Ten of these make the two hinges between a small box and its lid, and they also limit how far the lid opens. Sizes are from the pin's axis.

- Pin: 3 mm diameter; the knuckle turns on it or is glued to it.
- Carrying panel: 3 mm thick, its outer face in line with the axis. Its edge is cut back 5 mm from the axis.
- Seats in that panel, 3.1 mm wide: a slot from the edge to 7.55 mm, and a hole from 10.45 to 13.55 mm. The knuckle is glued in from outside.
- Knuckles sit side by side at 3.3 mm pitch.
- The other panel's outer face also passes through the axis, and its edge is cut back 5 mm too, as room for the eye. Its swing must end 48° from shut, against the knuckles.
- Load at that stop: 20 N on the lid, 100 mm from the axis, shared by all ten.

1,000 are needed a year, for dry rooms.

At 3.3 mm pitch a 3 mm plywood piece leaves 0.3 mm between neighbours, so each knuckle is one laser-cut profile that includes the stop.

The eye is 9 mm high round a 3.3 mm hole. That leaves 2.85 mm of wood above the pin and fits the 5 mm notch. An 18 mm leg lies on the panel's outer face, and two tabs pass through the panel. Their free corners have 0.4 mm lead-ins.

The heel reaches 17 mm from the axis at 48°. Its last 4 mm is a flat pad that lies along the other panel's outer face, so it presses on an area and not a corner. Each knuckle's share of the load is 20 × 100 / 10 = 200 N mm, which at the pad's middle, 15 mm out, is 13 N. The heel runs back into the leg as one broad triangle, and its outer corner is rounded to 1.5 mm.

CAD program (build123d, mm):

```python
"""Hinge knuckle. An eye with a leg that lies on the outside of its panel (+x), two tabs through it, and a heel that stops the lid."""

from build123d import *

PLY = 3  # set to the measured sheet for each batch: the tabs and the knuckle's thickness follow it
PIN = 3
LEAD = 0.4  # lead-in on tenons
EYE_R = 4.5
HINGE_PLAY = 0.3  # between knuckles, and round the pin
LEG_THICK, LEG_LONG = 3, 18
TAB_NEAR, TAB_FAR = 6, 12  # from the axis to the middle of a knuckle's two tabs
LID_STOP, HEEL_REACH, HEEL_PAD = 48, 17, 4

stop = Vector(0, -1).rotate(Axis.Z, LID_STOP)  # the other panel's outer face
toe = stop * HEEL_REACH
with BuildPart() as knuckle:
    with BuildSketch() as outline:
        Polygon((0, 0), (EYE_R / 2, 0), toe - stop * HEEL_PAD, toe, toe + stop.rotate(Axis.Z, 90) * HEEL_PAD, (LEG_THICK, LEG_LONG), (0, LEG_LONG), align=None)  # leg and heel
        fillet([outline.vertices().sort_by(Axis.X)[-1], outline.vertices().group_by(Axis.Y)[-1].sort_by(Axis.X)[-1]], LEG_THICK / 2)
        with Locations((-PLY / 4, 0)):  # the eye bulges inward through its panel
            SlotCenterToCenter(PLY / 2, 2 * EYE_R)
        Rectangle(PLY, TAB_NEAR + PLY / 2, align=(Align.MAX, Align.MIN))
        with Locations((0, TAB_FAR)):
            Rectangle(PLY, PLY, align=(Align.MAX, Align.CENTER))
        chamfer([v for v in outline.vertices() if v.X < -PLY / 2 and v.Y > TAB_NEAR], LEAD)
        Circle((PIN + HINGE_PLAY) / 2, mode=Mode.SUBTRACT)
    extrude(amount=PLY)

result = knuckle.part
```
